An elbow drive on an arm trainer needs its outer end closed. The housing is 100 mm across and its edge has a 1.5 mm chamfer, which leaves an end face 97 mm across, with M3 threads 35 mm from the elbow axis: one ahead, one above and one below. A 5.5 mm harness comes from behind, its centre 3 mm over the face, and turns down into the hollow shaft on the axis. A printed duct covers everything more than 8.3 mm behind the axis. Its two ears, 14 mm wide and 5 mm thick, lie on the face round the upper and lower threads. On a left arm this end points at the patient's trunk, so nothing may stand more than 10 mm over the face or catch clothing. Expect knocks, and 100 drives a year.

Thickness is what counts here. The harness needs 3 + 2.75 = 5.75 mm over the face, so I mill a pocket 6 mm deep and leave a 2.5 mm roof, 8.5 mm in all. The pocket is 26 mm wide, which gives the cable room to swing as the elbow bends.

The cap is a 96 mm disc cut off straight 8 mm behind the axis, where the duct takes over. 6061 lets the roof stay thin and still take a knock.

Two recesses, 14.4 mm wide and 5 mm deep, fit over the duct's ears, so the upper and lower screws hold cap and duct together. The three M3 heads are countersunk and the outer edge has a 1 mm chamfer, which leaves nothing for a sleeve to catch on. A fine arc is engraved in the face.

The model, in FreeCAD:

```python
"""Cap of the elbow drive (J4). The origin is on the elbow axis, 53.5 mm inside the housing's end face; x points ahead, y up and z out of the face."""

import math
import FreeCAD as App
import Part
from FreeCAD import Vector


def polar(r, angle, centre=Vector(0, 0, 0)):
    return centre + Vector(r * math.cos(math.radians(angle)), r * math.sin(math.radians(angle)), 0)


def prism(curves, z, height):
    """A closed outline, drawn at z = 0, raised from z by height."""
    face = Part.Face(Part.Wire([c.toShape() for c in curves]))
    return face.translated(Vector(0, 0, z)).extrude(Vector(0, 0, height))


def slot(a, b, width, z, height):
    ahead = (b - a).normalize() * (width / 2)
    left = Vector(-ahead.y, ahead.x, 0)
    return prism([
        Part.LineSegment(a - left, b - left),
        Part.Arc(b - left, b + ahead, b + left),
        Part.LineSegment(b + left, a + left),
        Part.Arc(a + left, a - ahead, a - left),
    ], z, height)


CLEARANCE = {3: 3.4}
SUNK_HEAD = 2.24  # times the thread

PRINT_WALL = 2.5
BEND_WEB = (50.5, 53.5)
BEND_CAP = (96, 62)
CAP_EDGE = -8
CAP_CIRCLE = 70
CAP_SEAM = 24
DUCT_EAR = (14, 5)  # two ears of the duct lie under the cap, on its screws
BEND_CAP_SCREWS = [polar(CAP_CIRCLE / 2, a) for a in (0, 90, 270)]
SCREW = 3


def duct_ears(z, height, play=0.0):
    return [
        slot(Vector(2 * CAP_EDGE, side * CAP_CIRCLE / 2, 0), Vector(0, side * CAP_CIRCLE / 2, 0), DUCT_EAR[0] + 2 * play, z, height)
        for side in (1, -1)
    ]


def cap_seam(z, width, depth):
    """An arc-shaped groove with round ends, down from z."""
    inner, outer = CAP_SEAM - width / 2, CAP_SEAM + width / 2
    start = polar(width / 2, -160, polar(CAP_SEAM, -70))
    end = polar(width / 2, 160, polar(CAP_SEAM, 70))
    return prism([
        Part.Arc(polar(outer, -70), polar(outer, 0), polar(outer, 70)),
        Part.Arc(polar(outer, 70), end, polar(inner, 70)),
        Part.Arc(polar(inner, 70), polar(inner, 0), polar(inner, -70)),
        Part.Arc(polar(inner, -70), start, polar(outer, -70)),
    ], z - depth, depth)


(d, top), floor = BEND_CAP, BEND_WEB[1]
half = math.sqrt((d / 2) ** 2 - CAP_EDGE ** 2)
low, high = Vector(CAP_EDGE, -half, 0), Vector(CAP_EDGE, half, 0)
cap = prism([Part.Arc(low, Vector(d / 2, 0, 0), high), Part.LineSegment(high, low)], floor, top - floor)
cap = cap.makeChamfer(1, [e for e in cap.Edges if abs(e.CenterOfMass.z - top) < 1e-4])

# room for the harness
cap = cap.cut(slot(Vector(CAP_EDGE - 10, 0, 0), Vector(0, 0, 0), 26, floor, top - floor - PRINT_WALL))

for ear in duct_ears(floor, DUCT_EAR[1], 0.2):
    cap = cap.cut(ear)

cap = cap.cut(cap_seam(top, 0.5, 0.2))

# Clearance holes with countersinks
sink = (SUNK_HEAD - 1) * SCREW / 2
for place in BEND_CAP_SCREWS:
    cap = cap.cut(Part.makeCylinder(CLEARANCE[SCREW] / 2, top - floor, place + Vector(0, 0, floor)))
    cap = cap.cut(Part.makeCone(SCREW / 2, SUNK_HEAD * SCREW / 2, sink, place + Vector(0, 0, top - sink)))

result = cap.removeSplitter()
Part.show(result)
```
